A servo motor has to hang in front of a deck in a robot's lift carriage and slide 1.5 mm forward along y to tension its belt, which pulls with up to 63 N; this part joins the two, 150 times a year, in air of up to 80 °C. From the motor's axis and the deck's underside (y back, z up), the deck begins at y 31 and has M4 threads at (±28, 37.5), and a reducer 90 mm across hangs at (0, 89) down to z −11.5. The motor points its shaft down, is 60 mm square and 70 mm long above its mounting face, with a 50 mm spigot and four 5.5 mm holes on a 70 mm circle at 45°; its top must stay below z 67, its pulley begins at z −13.7, and a round wall of 126 mm radius surrounds (0, 89).

Height decides the shape. With the motor seated level with the deck's underside, its top would be at 70 mm, 3 mm too high. The plate therefore steps down by 6 mm, which puts the top at 64.

Under the motor the plate is 6 mm thick. That gives the M5 screws 6 mm of thread and keeps the underside 1.7 mm above the pulley. Behind the step it is 12 mm thick and reaches up to the deck.

Two slots there, 4.5 mm wide, let it move 1.5 mm forward, and 1 mm back until the motor meets the deck. The screw heads lie in counterbored slots 6 mm deep, so nothing stands out below. The 70 mm width leaves 3.3 mm of metal beside them. A hollow of 48 mm radius in the back edge stays 3 mm off the reducer, more than the 1 mm that the plate moves towards it.

It is milled from 6061-T6. The 6 mm corner radii keep the plate 2 mm off the round wall with the motor fully out.

CAD program (FreeCAD, mm):

```python
"""Turn motor plate. The origin is on the motor's axis, z = 0 against the deck. Its slots tension the belt."""

import math
import FreeCAD as App
import Part
from FreeCAD import Vector

BELT_TAKE_UP = 3
MOTOR_200 = dict(square=60, circle=70, hole=5.5, spigot=50, proud=3, flange=6, shaft=14, out=30, key=5, centre=5, length=70, encoder=44)
REDUCER_25 = dict(flange=115, thick=9, circle=102, m=4, body=90, depth=27.5, out_z=21, length=55.5, bore=29, shaft=35,
                  out_d=76, out_circle=57, in_d=42, in_circle=35.5)
MOTOR_PLATE_T = 6
MOTOR_SLOT_Y = 51.5
TURN_MOTOR_Y = 89
TURN_PLATE_W, TURN_PLATE_STEP, TURN_SLOT_X = 70, 6, 28
CLEARANCE = {1.6: 1.8, 2: 2.4, 3: 3.4, 4: 4.5, 5: 5.5, 6: 6.6}
COUNTERBORE = {2: 4.2, 3: 5.8, 4: 7.5, 5: 9.5, 6: 11}


def circle(d, count, start=0):
    return [(d / 2 * math.cos(a), d / 2 * math.sin(a)) for a in (math.radians(start + 360 * k / count) for k in range(count))]


def disc(d, z0, z1, at=(0, 0)):
    return Part.makeCylinder(d / 2, z1 - z0, Vector(*at, z0))


def slot(at, length, width, z0, z1):
    """A slot along y, with its length between the arcs' centres."""
    x, y = at
    r, low, high = width / 2, y - length / 2, y + length / 2
    outline = Part.Wire([
        Part.LineSegment(Vector(x + r, low, z0), Vector(x + r, high, z0)).toShape(),
        Part.Arc(Vector(x + r, high, z0), Vector(x, high + r, z0), Vector(x - r, high, z0)).toShape(),
        Part.LineSegment(Vector(x - r, high, z0), Vector(x - r, low, z0)).toShape(),
        Part.Arc(Vector(x - r, low, z0), Vector(x, low - r, z0), Vector(x + r, low, z0)).toShape(),
    ])
    return Part.Face(outline).extrude(Vector(0, 0, z1 - z0))


def bar(x, y, z, r=0):
    box = Part.makeBox(x[1] - x[0], y[1] - y[0], z[1] - z[0], Vector(x[0], y[0], z[0]))
    if r:
        box = box.makeFillet(r, [e for e in box.Edges if abs(e.tangentAt(e.FirstParameter).z) > 0.99])
    return box


def span(width, middle=0):
    return (middle - width / 2, middle + width / 2)


TURN_MOTOR_SCREWS = circle(MOTOR_200["circle"], 4, 45)
TURN_PLATE_SCREWS = [(x, TURN_MOTOR_Y - MOTOR_SLOT_Y) for x in span(2 * TURN_SLOT_X)]

half, under = MOTOR_200["square"] / 2, -TURN_PLATE_STEP - MOTOR_PLATE_T
plate = bar(span(TURN_PLATE_W), (-half, TURN_PLATE_SCREWS[0][1] + 8), (under, 0), 6)
plate = plate.cut(bar(span(TURN_PLATE_W), (-half, half + 1), (-TURN_PLATE_STEP, 0)))
plate = plate.cut(disc(REDUCER_25["body"] + 2 * BELT_TAKE_UP, under, 0, (0, TURN_MOTOR_Y)))  # clears the reducer
plate = plate.cut(disc(MOTOR_200["spigot"], under, 0))
for at in TURN_MOTOR_SCREWS:
    plate = plate.cut(disc(5, under, under + MOTOR_PLATE_T, at))
for at in TURN_PLATE_SCREWS:
    plate = plate.cut(slot(at, BELT_TAKE_UP, CLEARANCE[4], under, 0))
    plate = plate.cut(slot(at, BELT_TAKE_UP, COUNTERBORE[4], under, -MOTOR_PLATE_T))

result = plate.removeSplitter()
Part.show(result)
```
